- Purpose: to carry a harness clamp clear of the side of a robot's elbow gearbox.
- Datum: the middle of the clamp's seat, with x along the harness, y across it and height measured from the seat.
- The clamp has two feet, 48 mm long in x, reaching to y = ±54 mm. It is held by M6 screws at y = ±45 mm, put in from outside with one tool.
- The gearbox has a flat face parallel to the seat, 48 mm below it. Two M8 threads in it lie at x = 47 mm, y = 20 and 44 mm.
- The harness runs 28 mm above the seat. Allow for a pull of 100 N in any direction, repeated with every move of the elbow.
- The bracket must come off without dismantling the gearbox.
- Dust and splashes; 1,500 a year.

Seat and gearbox face are parallel and 48 mm apart, and the threads lie to one side of the clamp. A Z-shaped bracket joins them with two bends: a seat plate 120 mm long, a wall, and a foot. The foot points out from under the plate, so a key reaches the M8 screws from outside before the harness is laid.

Wall and foot are 52 mm wide, and the harness's pull sets their thickness. The foot's screws lie 76 mm below the harness and 47 mm to the side of the clamp's middle, so a pull of 100 N bends the bracket most when it slants square to the line between them. That line is √(76² + 47²) = 89 mm long, and the moment is 8.9 N·m. At 4 mm thick the section modulus is 52 × 4² / 6 = 139 mm³, which gives 64 MPa. Across its two holes the foot has 88 mm³ left and bears 101 MPa. S235 yields at 235 MPa, which leaves room for repeated loads.

One tool must do for the clamp's screws, so two M6 press nuts go into 8.7 mm holes in the plate. The foot's holes are 9.5 mm for M8, to take up the tolerance of the bends.

Laser cutting and folding need no tool of their own. The piece is tumbled and painted.

The model, in FreeCAD:

```python
"""Clamp bracket, drawn where it sits on the elbow: the middle of the clamp's seat is at (-172, -160, 198), height runs along -Y, and the brief's x points 50 degrees up from -X toward +Z."""

import math
import FreeCAD as App
import Part
from FreeCAD import Vector

NY = Vector(0, -1, 0)
CLINCH_SHANK = 8.7
CLAMP_SPAN = 45
GEARBOX_HALF = 112
BRACKET = 4
ALONG = Vector(-math.cos(math.radians(50)), 0, math.sin(math.radians(50)))
ELBOW_CLAMP = App.Placement(Vector(-172, -160, 198), App.Rotation(ALONG, NY.cross(ALONG), NY, "ZXY"))

CLAMP_HOLES = [(0, -CLAMP_SPAN), (0, CLAMP_SPAN)]
STANDOFF_HOLES = [(47, b) for b in (20, 44)]
STANDOFF_D = 8 + 1.5
STANDOFF_DROP = ELBOW_CLAMP.Base.y + GEARBOX_HALF + BRACKET

INSIDE = BRACKET  # bends of one thickness inside
OUTSIDE = INSIDE + BRACKET
WEB = 28  # outer skin of the upright panel
START, END = 6, 58  # the folded panels' width


def corner_edges(shape, x, y):
    """The upright edges at a corner of a flat panel."""
    return [e for e in shape.Edges
            if all(abs(v.X - x) < 1e-4 and abs(v.Y - y) < 1e-4 for v in e.Vertexes)]


def at(x, z):
    return Vector(x, START, z)


def arc(centre, radius, first, last):
    """An arc of the section, between two angles in degrees."""
    points = []
    for angle in (first, (first + last) / 2, last):
        a = math.radians(angle)
        points.append(centre + Vector(radius * math.cos(a), 0, radius * math.sin(a)))
    return Part.Arc(*points).toShape()


def line(a, b):
    return Part.LineSegment(a, b).toShape()


# Clamp's seat
seat_end = WEB - OUTSIDE
seat = Part.makeBox(seat_end + 27, END + 62, BRACKET, Vector(-27, -62, -BRACKET))
seat = seat.makeFillet(6, corner_edges(seat, -27, END) + corner_edges(seat, -27, -62))
seat = seat.makeFillet(3, corner_edges(seat, seat_end, -62))

# Upright panel and standoff panel, with both bends
upper = at(seat_end, -OUTSIDE)
lower = at(WEB + INSIDE, STANDOFF_DROP + INSIDE)
section = Part.Wire([
    arc(upper, OUTSIDE, 90, 0),
    line(at(WEB, upper.z), at(WEB, lower.z)),
    arc(lower, INSIDE, 180, 270),
    line(at(lower.x, STANDOFF_DROP), at(60, STANDOFF_DROP)),
    line(at(60, STANDOFF_DROP), at(60, STANDOFF_DROP - BRACKET)),
    line(at(60, STANDOFF_DROP - BRACKET), at(lower.x, STANDOFF_DROP - BRACKET)),
    arc(lower, OUTSIDE, 270, 180),
    line(at(WEB - BRACKET, lower.z), at(WEB - BRACKET, upper.z)),
    arc(upper, INSIDE, 0, 90),
    line(at(seat_end, -BRACKET), at(seat_end, 0)),
])
flange = Part.Face(section).extrude(Vector(0, END - START, 0))
flange = flange.makeFillet(5, corner_edges(flange, 60, START) + corner_edges(flange, 60, END))

piece = seat.fuse(flange).removeSplitter()

# Holes for the press nuts and for the standoffs' screws
tools = [Part.makeCylinder(CLINCH_SHANK / 2, BRACKET + 2, Vector(a, b, -BRACKET - 1)) for a, b in CLAMP_HOLES]
tools += [Part.makeCylinder(STANDOFF_D / 2, BRACKET + 2, Vector(a, b, STANDOFF_DROP - BRACKET - 1)) for a, b in STANDOFF_HOLES]
for tool in tools:
    piece = piece.cut(tool)

result = piece.transformed(ELBOW_CLAMP.toMatrix())
Part.show(result)
```
